- Takes the pin that locks a wheelchair's swing-up arm in its lowered position.
- Datum: the pin's axis, across the chair. The back post's rear face lies 10 mm in front of it, and the top of a push bar's side arm 14.5 mm below it. Post and arm are both 25 mm wide.
- The pin is 8 mm thick. It also passes through the two cheeks of the arm, which stand 29.4 mm apart and swing past on either side.
- The arm's hinge is 48 mm from the pin, and its grip 571 mm from the hinge.
- Load: 520 N across the pin.
- The lowered arm should feel firm at its tip.
- Outdoors. 600 a year.

Play is the problem here, not strength. With the grip 571 mm from the hinge and the pin only 48 mm, every 0.1 mm at the pin shows as 1.2 mm at the grip.

So the hole is not made in advance. The blank is sawn from S355 flat bar and welded on. The arm is then hung and pressed down, and an 8.1 mm hole is drilled through cheeks and boss together.

The block measures 20 × 25 mm and fills the corner, so it can be welded to both the post and the push bar's arm. It is 28 mm wide, more than the post, which leaves only 0.7 mm to each cheek and loads the pin almost in pure shear. Being solid, it bears on the pin over its full width, at about 2 MPa.

The part in FreeCAD (millimetres):

```python
"""Lock boss. Solid, in the corner of back post and push hoop; the arm's pin passes through it, 48 from the hinge"""

import FreeCAD as App
import Part
from FreeCAD import Vector

SEAT_TUBE = (25, 2)
HALF = SEAT_TUBE[0] / 2
PUSH_H = 291
HINGE_H = 334
LOCK_HOLE = 8.1
LOCK_DROP = 16
LOCK_BOSS, LOCK_WIDTH, LOCK_RISE = (20, 25), 28, HINGE_H - LOCK_DROP - PUSH_H - HALF

boss = Part.makeBox(*LOCK_BOSS, LOCK_WIDTH, Vector(-LOCK_BOSS[0] / 2, -LOCK_RISE, -LOCK_WIDTH / 2))
hole = Part.makeCylinder(LOCK_HOLE / 2, LOCK_WIDTH + 2, Vector(0, 0, -LOCK_WIDTH / 2 - 1))
boss = boss.cut(hole)

result = boss
Part.show(result)
```
